A quadcopter carries its battery and payload on this plate. Sizes are in mm from the craft's centre, x forward.

- Load on top: 3.6 kg in all, held by two straps 20 wide that loop round the plate near x = 1 and x = −75. In a hard climb it weighs 2.2 times as much.
- It is screwed down with M3 on eight posts, at (±33, ±23.5), (92, ±15.5) and (−98, ±15.5).
- An XT60 plug stands through it at x = −103.5. The plug is 8.2 long in x and 15.8 wide in y, with M2.5 threads at y = ±10.5.
- A camera lens, 16 across, swings up between the front posts and should reach 30° of tilt.
- M3 holes for an accessory mount go at (25, ±25) and (71, ±15.5).
- Outdoor use; 12,000 plates a year.

In a hard climb the load is 3.6 × 9.81 × 2.2 = 78 N. The longest span that carries it, between the middle posts, is 66 mm. With all of it at mid-span, where about 36 mm of width is left beside the cut-outs, a 2 mm plate sees 1,290 N mm / 24 mm³ = 54 MPa and bends about 0.4 mm at 55 GPa. With all of it over the rear vent, where 29 mm of width is left, the stress is 59 MPa. So 2 mm is enough in carbon-fibre epoxy sheet, which I rout. It is booked under phenolic laminate.

The edge steps in to 44 mm wide round x = 0, and the shoulders on both sides stop the front strap from wandering. Behind x = −45 the plate stays narrow for the rear strap. The nose is notched back to x = 90.5 over a width of 20 mm, which gives the lens room to tilt up. The plug's opening has 0.2 mm of play all round. Two long vents and three chevrons save weight.

The part in FreeCAD (millimetres):

```python
"""Top plate."""

import math

import FreeCAD as App
import Part
from FreeCAD import Vector

TOP_T = 2
FRONT_X, REAR_X, END_Y = 92, -98, 15.5  # long standoffs
BOLT_X, BOLT_Y = 33, 23.5  # each arm's own bolt, under a short standoff
M3_CLEAR = 3.2
M25_CLEAR = 2.7
CORNER_R = 1  # inside corners of the routed windows
SPARE_HOLES = [(25, 25), (71, 15.5)]  # for an action camera's mount
TOP_EDGE = [(90.5, 10, 1.6), (97, 10, 1), (97, 19.5, 3), (22, 29, 5), (13, 22, 6), (-13, 22, 6), (-22, 28.5, 5), (-36, 28, 5),
            (-45, 21, 6), (-102, 19.5, 3), (-110, 13, 3)]
VENT_W, VENT_POINT = 11, 12
TOP_VENTS = [(38, 77), (-89, -62)]
CHEVRON_L, CHEVRON_T = 8, 6
CHEVRONS = [(0, 1), (17, 1), (-45, -1)]  # point, and the way its wings run
PLUG_X = -103.5
PLUG_L = 15.8
PLUG_W = 8.2
PLUG_EAR_Y = 10.5
PLUG_PLAY = 0.2


def pair(x, y):
    return [(x, y), (x, -y)]


def both_sides(half):
    """A whole outline from its half on +y."""
    return [*half, *((x, -y, r) for x, y, r in reversed(half) if y)]


def outline(corners):
    """A face through corners (x, y, radius)."""
    points = [Vector(x, y, 0) for x, y, r in corners]
    arcs = []
    for i, (x, y, radius) in enumerate(corners):
        p = points[i]
        u = (points[i - 1] - p).normalize()
        v = (points[(i + 1) % len(points)] - p).normalize()
        half_angle = u.getAngle(v) / 2
        reach = radius / math.tan(half_angle)
        middle = p + (u + v).normalize() * (radius / math.sin(half_angle) - radius)
        arcs.append((p + u * reach, middle, p + v * reach))
    edges = []
    for i, (start, middle, end) in enumerate(arcs):
        edges.append(Part.Arc(start, middle, end).toShape())
        edges.append(Part.LineSegment(end, arcs[(i + 1) % len(arcs)][0]).toShape())
    return Part.Face(Part.Wire(edges))


def drill(places, d):
    """Cutters for round holes through the plate."""
    return [Part.makeCylinder(d / 2, TOP_T + 2, Vector(x, y, -1)) for x, y in places]


END_POSTS = pair(FRONT_X, END_Y) + pair(REAR_X, END_Y)
ARM_BOLTS = pair(BOLT_X, BOLT_Y) + pair(-BOLT_X, BOLT_Y)

plate = outline(both_sides(TOP_EDGE)).extrude(Vector(0, 0, TOP_T))

windows = []
for a, b in TOP_VENTS:
    windows.append(outline(both_sides([(a, 0, CORNER_R), (a + VENT_POINT, VENT_W / 2, 4), (b - VENT_POINT, VENT_W / 2, 4), (b, 0, CORNER_R)])))
for x, way in CHEVRONS:
    wing = [(0, 0), (CHEVRON_L, VENT_W / 2), (CHEVRON_L + CHEVRON_T, VENT_W / 2), (CHEVRON_T, 0)]
    windows.append(outline(both_sides([(x + way * u, v, 0.8) for u, v in wing])))
plug_w, plug_l = PLUG_W + 2 * PLUG_PLAY, PLUG_L + 2 * PLUG_PLAY
windows.append(outline(both_sides([(PLUG_X - plug_w / 2, plug_l / 2, CORNER_R), (PLUG_X + plug_w / 2, plug_l / 2, CORNER_R)])))

cutters = [w.translated(Vector(0, 0, -1)).extrude(Vector(0, 0, TOP_T + 2)) for w in windows]
cutters += drill(pair(PLUG_X, PLUG_EAR_Y), M25_CLEAR)
cutters += drill(END_POSTS + ARM_BOLTS + [p for hole in SPARE_HOLES for p in pair(*hole)], M3_CLEAR)

result = plate.cut(cutters)
Part.show(result)
```
